The mower slides over the ground on a skid at each side. Please design the skid's upright part; a folded 5 mm sole is welded under it.

It bolts to the flat outer face of the mower's side plate with three M12 bolts in a level row, 174 mm apart. Take the middle one as datum. In mid-position the sole's upper face is flat at 68 mm below it, from 174 mm ahead to 154 mm behind, then rises to 32 mm below at 221 mm ahead and 201 mm behind. The operator must be able to shift the skid 8 mm up or down.

A bearing bolt's head sits above, 10 mm ahead of datum, its lowest point 35 mm up.

One skid may carry the whole mower and its arms, 1.4 kN. Wet clippings and soil collect there. Make 20 a year.

Height adjustment calls for upright slots. Each is 13.5 mm wide with 16 mm of travel between its end centres, which gives the 8 mm either way. The load is held by friction: three M12 bolts at 40 kN each and 0.1 friction hold 12 kN against 1.4 kN.

The plate is 5 mm S355, laser-cut. Its lower edge follows the sole along the flat and both upturned ends, so the sole is backed from end to end, except at the notches.

Between the bolts the plate is only 58 mm high; it rises in a lobe round each slot. The middle lobe ends 24 mm above the bolt line. Raised by 8 mm it reaches 32 mm, 3 mm under the bearing bolt's head.

Three notches in the lower edge, 26 mm wide and 13 mm high, let dirt out from above the sole. They leave most of the edge for welding.

The part in CadQuery (millimetres):

```python
"""Skid plate in side view: x runs to the rear, y up. The brief's datum, the middle bolt, is at (-509, 120)."""

import cadquery as cq

CLEAR = {3: 3.4, 4: 4.5, 5: 5.5, 6: 6.6, 8: 9, 10: 11, 12: 13.5, 16: 17.5}  # ISO 273, medium


def outline(corners, thickness):
    """A plate through corners (x, y) or (x, y, radius)."""
    plate = cq.Workplane("XY").polyline([c[:2] for c in corners]).close().extrude(thickness)
    for x, y, radius in [c for c in corners if len(c) > 2]:
        corner = cq.selectors.NearestToPointSelector((x, y, thickness / 2))
        plate = plate.edges("|Z").edges(corner).fillet(radius)
    return plate


STEEL = 5
SKID_BOLTS = [(-509 + 174 * k, 120) for k in (-1, 0, 1)]
SKID_TRAVEL = 16
SOLE_Z = 52
SOLE_PATH = [(-730, 88), (-683, SOLE_Z), (-355, SOLE_Z), (-308, 88)]
SKID_NOTCHES, SKID_NOTCH = (-656, -509, -372), (26, 13)

skid = outline([SOLE_PATH[0], (*SOLE_PATH[1], 6), (*SOLE_PATH[2], 6), SOLE_PATH[3], (-295, 122, 20), (-318, 162, 18), (-352, 152, 15), (-372, 110, 15), (-478, 110, 15),
                (-494, 144, 10), (-526, 144, 10), (-546, 110, 15), (-648, 110, 15), (-668, 152, 15), (-702, 160, 18), (-724, 125, 20)], STEEL)

bolt_slots = (
    cq.Workplane("XY")
    .pushPoints(SKID_BOLTS)
    .slot2D(SKID_TRAVEL + CLEAR[12], CLEAR[12], 90)
    .extrude(STEEL)
)

# let the dirt out
notches = (
    cq.Workplane("XY")
    .pushPoints([(x, SOLE_Z) for x in SKID_NOTCHES])
    .rect(SKID_NOTCH[0], 2 * SKID_NOTCH[1])
    .extrude(STEEL)
    .edges("|Z")
    .fillet(8)
)

result = skid.cut(bolt_slots).cut(notches)
```
